The electrical bay of a mast robot needs a removable top that lets warm air out.

Sizes are from the machine's centre: x across, y rearward.

- All supports are level. A bulkhead flange has M4 nuts at x = ±200, y = 137, and two posts have M5 threads at x = ±276, y = 480. The bulkhead's front face is at y = 122.
- Mast columns fill x = ±315 to ±402, y = 80 to 390.
- A lifting cross-member passes at each side: from x = ±262 outward for y = 116 to 165, and from x = ±300 for y = 165 to 232.
- Side covers stand at x = ±404.
- A rear hood starts at y = 520. It lies on the lid and is screwed to it at x = 0 and ±250, y = 533, with M4 screws from above.
- Vents: at least 100 cm² in all, no opening wider than 8.
- 500 a year.

The neighbours draw most of the outline. The lid is 512 wide beside the moving cross-member, which leaves 6 at each side. It widens to 624 behind that, from y = 244, and to 804 behind the columns, with 3 to spare around them. A tongue 660 wide runs on under the hood to y = 545.

A flat sheet is enough, since it rests on supports at front and back. I use 2 mm DC01, cut by laser, brushed and powder coated. At 2 mm it also takes press-in M4 nuts, so the hood's three screws need no loose nuts underneath; their holes are 5.4.

The vents are 14 slots, 6 wide and 166 long, in seven rows 25 apart. They open 138 cm² and leave 19 of metal between rows. Clearance holes of 4.5 and 5.5 take the screws into the bulkhead and the posts.

The part in build123d (millimetres):

```python
"""Bay lid."""

import math
from build123d import *

MAST_IN = 315
MAST_OUT = 402
MAST_BACK = 390
LID_Z, LID_T, HOOD_FRONT, HOOD_SCREWS, LID_POST = 440, 2, 520, [(-250, 533), (0, 533), (250, 533)], (276, 480)
BULKHEAD_Y = 122
BULKHEAD_HALF = 256
BULKHEAD_SCREWS = (-200, 0, 200)
X, Y, Z = Vector(1, 0, 0), Vector(0, 1, 0), Vector(0, 0, 1)
SIDES = (-1, 1)
CUT = Mode.SUBTRACT
VIA = "via"
CLEAR = {3: 3.4, 4: 4.5, 5: 5.5, 6: 6.6, 8: 9, 10: 11, 12: 13.5}
CLINCH_HOLE = {4: 5.4, 5: 6.4}


def paired(spots):
    """Each spot and its mirror image across u = 0."""
    return [(s * u, v) for s in SIDES for u, v in spots]


def whole(half):
    """An outline that is symmetric about u = 0, from its half."""
    other = [(VIA, -p[1], p[2]) if p[0] == VIA else (-p[0], *p[1:]) for p in half[::-1] if p[p[0] == VIA]]
    return [*half, *other]


def figure(points):
    """A closed sketch. A corner is (u, v) or (u, v, radius); (VIA, u, v) between two corners makes that side an arc."""
    path, beside_arcs = [], []
    for before, p, after in zip(points[-1:] + points, points, points[1:] + points[:1]):
        if p[0] == VIA:
            path.append((Vector(p[1:]), True))
        elif len(p) == 2 or not p[2] or VIA in (before[0], after[0]):
            path.append((Vector(p[:2]), False))
            beside_arcs += [p] if len(p) == 3 and p[2] else []
        else:
            at, r = Vector(p[:2]), p[2]
            u, v = ((Vector(q[:2]) - at).normalized() for q in (before, after))
            half = math.radians(u.get_angle(v)) / 2
            path += [(at + u * r / math.tan(half), False), (at + (u + v).normalized() * (r / math.sin(half) - r), True), (at + v * r / math.tan(half), False)]
    with BuildSketch() as sketch:
        with BuildLine():
            for (a, a_via), (b, b_via), (c, _) in zip(path, path[1:] + path[:1], path[2:] + path[:2]):
                if b_via:
                    ThreePointArc(a, b, c)
                elif not a_via and (b - a).length > 1e-6:
                    Line(a, b)
        make_face()
        for u, v, r in beside_arcs:
            fillet(sketch.vertices().sort_by_distance((u, v, 0))[0], r)
    return sketch.face()


def across(axis, at):
    """The sketch plane square to an axis; its u and v are the other two of x, y, z."""
    return {"X": Plane.YZ.offset(at), "Y": Plane.XZ.offset(-at), "Z": Plane.XY.offset(at)}[axis]


def prism(axis, span, faces, mode=Mode.ADD):
    lo, hi = sorted(span)
    extrude([across(axis, lo) * face for face in faces], hi - lo, dir={"X": X, "Y": Y, "Z": Z}[axis], mode=mode)


def slab(axis, span, *outlines, mode=Mode.ADD):
    prism(axis, span, [figure(points) for points in outlines], mode)


def rod(axis, span, d, spots=((0, 0),), mode=Mode.ADD):
    prism(axis, span, [Face(Wire.make_circle(d / 2, Plane((*spot, 0)))) for spot in spots], mode)


def bore(axis, span, d, spots=((0, 0),)):
    rod(axis, span, d, spots, CUT)


def slot(a, b, r):
    """The outline round two circles of radius r."""
    a, b = Vector(a), Vector(b)
    return belt_line(a, r, b, r)


def belt_line(a, ra, b, rb):
    """The outline that a belt takes round two wheels."""
    a, b = Vector(a), Vector(b)
    u, lean = (b - a).normalized(), (ra - rb) / (b - a).length
    left, right = (u * lean + Z.cross(u) * (s * math.sqrt(1 - lean**2)) for s in (1, -1))
    spot = lambda v: (v.X, v.Y)
    return [spot(a + left * ra), spot(b + left * rb), (VIA, *spot(b + u * rb)), spot(b + right * rb), spot(a + right * ra), (VIA, *spot(a - u * ra))]


LID_SCREWS = paired([(BULKHEAD_SCREWS[2], BULKHEAD_Y + 15)])

with BuildPart() as p:
    through = (LID_Z, LID_Z + LID_T)
    slab("Z", through, whole([(BULKHEAD_HALF, BULKHEAD_Y, 4), (BULKHEAD_HALF, 244, 3), (MAST_IN - 3, 244, 3), (MAST_IN - 3, MAST_BACK + 3, 3), (MAST_OUT, MAST_BACK + 3, 3),
                              (MAST_OUT, HOOD_FRONT - 2, 3), (330, HOOD_FRONT - 2, 3), (330, HOOD_FRONT + 25, 5)]))
    slab("Z", through, *[slot((s * 40, y), (s * 200, y), 3) for s in SIDES for y in range(310, 470, 25)], mode=CUT)  # vents
    bore("Z", through, CLEAR[4], LID_SCREWS)
    bore("Z", through, CLEAR[5], paired([LID_POST]))
    bore("Z", through, CLINCH_HOLE[4], HOOD_SCREWS)

result = p.part
```
